Two copper tubes guide hot welding wires to an arc. They lie side by side, half sunk in the flat underside of a brass sleeve; this piece holds them there. One per head, 12 a year.

Datum: the sleeve's front end and the plane of the tubes' axes, which is also the sleeve's flat.

- Tubes: 6.35 outside, axes 4.45 either side of the middle.
- Sleeve: M3 threads 9.7 either side of the middle, 12 from the front. The flat is 24.5 long.
- Each tube is pushed lengthwise with up to 300 N and must not slip.
- When slackened, each tube must slide and turn, to aim its wire.
- It helps to pass 100 A to each tube, and heat from them.
- Room: 10 below the flat, 30 across.
- Close to the arc: heat and spatter.

Grip decides the shape. Two M3 screws pull with about 1.6 kN each, so each tube is squeezed with about 1.6 kN. At a friction of 0.2 on its two sides, that holds some 640 N, twice the push.

The squeeze must land on the tubes and not on the sleeve, so the block stops 0.3 short of the flat. Its two grooves are reamed to 6.35, the tubes' own size, and fit them over the full 24 length. That spreads the pressure and gives current and heat a wide contact.

Brass conducts well and mills cleanly. It is 27 wide, which just holds the screws' countersinks, and 6.35 thick, which leaves 3.5 under each groove. Countersunk heads lie flush, out of the spatter. The grooves are reamed as whole holes before the block is milled down to them, and nickel plating keeps the contact faces from tarnishing in the heat.

CAD program (build123d, mm):

```python
"""Nozzle clamp. Drawn about the nozzles' plane. It grips each over its whole length, with 600 N and more, and passes it the heating current."""

import math
from build123d import *

Y = (0, 1, 0)
Z = (0, 0, 1)
ON = (Align.CENTER, Align.CENTER, Align.MIN)
CUT = Mode.SUBTRACT
CLEAR = {3: 3.4, 4: 4.5, 5: 5.5, 6: 6.6, 8: 9, 10: 11, 12: 13.5}


def ring_of(r, angles, centre=(0, 0)):
    return [(centre[0] + r * math.cos(math.radians(a)), centre[1] + r * math.sin(math.radians(a))) for a in angles]


NOZZLE_D = 6.35
NOZZLE_CIRCLE = 11.4
NOZZLE_SPREAD = 23
NOZZLE_HOLES = ring_of(NOZZLE_CIRCLE, (270 - NOZZLE_SPREAD, 270 + NOZZLE_SPREAD))
NOZZLE_CLAMP, NOZZLE_GAP, NOZZLE_SCREW_X = (27, 24, 6.35), 0.3, 9.7  # a split clamp under the sleeve, in which each slides and turns to be aimed


def block(xs, ys, zs, mode=Mode.ADD):
    with Locations((xs[0], ys[0], zs[0])):
        Box(xs[1] - xs[0], ys[1] - ys[0], zs[1] - zs[0], align=Align.MIN, mode=mode)


def boss(spots, way, d, length, mode=Mode.ADD):
    with Locations(*[Plane(p, z_dir=way).location for p in spots]):
        Cylinder(d / 2, length, align=ON, mode=mode)


def hole(spots, way, d, depth):
    boss(spots, way, d, depth, CUT)


def lead_in(spots, way, d, size):
    with Locations(*[Plane(p, z_dir=way).location for p in spots]):
        Cone(d / 2 + size, d / 2, size, align=ON, mode=CUT)


def countersunk(spots, way, m, depth):
    hole(spots, way, CLEAR[m], depth)
    lead_in(spots, way, CLEAR[m], (2.24 * m - CLEAR[m]) / 2)


wide, long, thick = NOZZLE_CLAMP
with BuildPart() as part:
    block((-wide / 2, wide / 2), (0, long), (-NOZZLE_GAP - thick, -NOZZLE_GAP))
    hole([(x, 0, 0) for x, _ in NOZZLE_HOLES], Y, NOZZLE_D, long)
    countersunk([(s * NOZZLE_SCREW_X, long / 2, -NOZZLE_GAP - thick) for s in (-1, 1)], Z, 3, thick)

result = part.part
```
